We need a carrier for the computer and power board of a mobile robot, 200 a year. Datum: the robot's centre, x right, y forward.

It rests on a flat plate that ends at y = −100, with M4 threads at (±70, −80), and on two posts of the same height with M4 threads at (±70, −213). The computer is 130 × 104 mm, centred at (−82, −153), with M4 threads underneath at ±50, ±37.5 from its centre. It gives off 15 W without a fan. The board is 150 × 100 mm, centred at (77, −155), and needs 8 mm of air below. Its M3 holes are at (±70, ±45), (−10, 43) and (20, −40) from its centre.

A battery plug comes up through a 30 mm hole at (−6, −74). A motor driver begins at y = −55, and the shell is 367 mm wide inside. The two units weigh about 1 kg; the space is dry.

Computer and board side by side take 299 mm, so the tray is 320 mm wide. It runs from y = −222 to −58, which catches both rows of supports and stays 3 mm behind the motor driver.

I use 1.9 mm aluminium 5052: it bends without cracking, needs no paint in a dry space and spreads the computer's heat. The load is only 10 N, so stiffness matters more than strength. A 16 mm lip turned up along each side stiffens the part that spans from the plate to the posts.

A notch 34 mm wide in the front edge reaches back to y = −91 and lets the battery plug through. The computer's 4.5 mm holes all lie behind the supporting plate, so its screws can go in from below. The board's six holes are 4.2 mm, for pressed-in standoffs. The present ones are 8 mm long, measured from the tray's underside, so they leave only 8 − 1.9 = 6.1 mm of air, not the 8 mm needed. They must be changed for 10 mm ones, which leave 8.1 mm and fit the same holes.

Laser cutting and two bends make it without any tool of its own.

The model, in build123d:

```python
"""Tray."""

from build123d import *

DECK_T = 1.9
DECK_R = 2
CLEAR = {3: 3.4, 4: 4.5, 6: 6.6}  # ISO 273 medium
CLINCH = {3: 4.2, 4: 5.4, 6: 8.7}  # holes for self-clinching nuts and standoffs


def corners(x, y, at=(0, 0)):
    return [(at[0] + i * x, at[1] + j * y) for i in (1, -1) for j in (1, -1)]


def pair(x, y, at=(0, 0)):
    return [(at[0] + x, at[1] + y), (at[0] - x, at[1] + y)]


BATTERY_PLUG = (-6, -74)
PLUG_WAY = 30
TRAY_W, TRAY_Y, TRAY_LIP = 320, (-222, -58), 16
TRAY_SCREWS = pair(70, -80)
UPRIGHTS = pair(70, -213)
COMPUTER_AT = (-82, -153)
COMPUTER_SCREWS = corners(50, 37.5)
BOARD_AT = (77, -155)
BOARD_SCREWS = [*corners(70, 45), (-10, 43), (20, -40)]


def at_y(y):
    return Plane.XZ.offset(-y)


def moved(spots, at):
    return [(at[0] + u, at[1] + v) for u, v in spots]


def holes(plane, spots, d, reach=5):
    """Round holes that reach so far to each side of the plane."""
    with BuildSketch(plane) as sketch:
        with Locations(*spots):
            Circle(d / 2)
    extrude(sketch.sketch, reach, both=True, mode=Mode.SUBTRACT)


def openings(plane, spots, size, r=None, reach=5):
    """Rounded windows; slots with round ends if r is left out."""
    with BuildSketch(plane) as sketch:
        with Locations(*spots):
            if r:
                RectangleRounded(*size, r)
            else:
                SlotOverall(max(size), min(size), rotation=90 * (size[1] > size[0]))
    extrude(sketch.sketch, reach, both=True, mode=Mode.SUBTRACT)


def outline(plane, points):
    """A polygon; a third number rounds that corner."""
    with BuildSketch(plane) as sketch:
        with BuildLine():
            Polyline(*[p[:2] for p in points], close=True)
        make_face()
        for u, v, r in [p for p in points if len(p) > 2]:
            fillet(sketch.vertices().sort_by_distance((u, v, 0))[0], r)
    return sketch.sketch


def folded(plane, points, t, r):
    """The section of a bent sheet: the points run along one face, and the metal lies to their left."""
    ways = [(Vector(b) - Vector(a)).normalized() for a, b in zip(points, points[1:])]
    near, far = [], []
    for p, a, b in zip(points, [ways[0], *ways], [*ways, ways[-1]]):
        q = Vector(p) + Vector(-a.Y - b.Y, a.X + b.X) * (t / (1 + a.dot(b)))
        turn = a.cross(b).Z
        near.append((*p, r + t * (turn > 0)) if abs(turn) > 1e-6 else p)
        far.append((q.X, q.Y, r + t * (turn < 0)) if abs(turn) > 1e-6 else (q.X, q.Y))
    return outline(plane, near + far[::-1])


half = TRAY_W / 2
with BuildPart() as part:
    extrude(folded(at_y(sum(TRAY_Y) / 2), [(-half, TRAY_LIP), (-half, 0), (half, 0), (half, TRAY_LIP)], DECK_T, DECK_R), (TRAY_Y[1] - TRAY_Y[0]) / 2, both=True)
    holes(Plane.XY, TRAY_SCREWS + UPRIGHTS + moved(COMPUTER_SCREWS, COMPUTER_AT), CLEAR[4])
    holes(Plane.XY, moved(BOARD_SCREWS, BOARD_AT), CLINCH[3])
    openings(Plane.XY, [(BATTERY_PLUG[0], TRAY_Y[1])], (PLUG_WAY + 4, 2 * (TRAY_Y[1] - BATTERY_PLUG[1]) + PLUG_WAY + 4), 8)

result = part.part
```
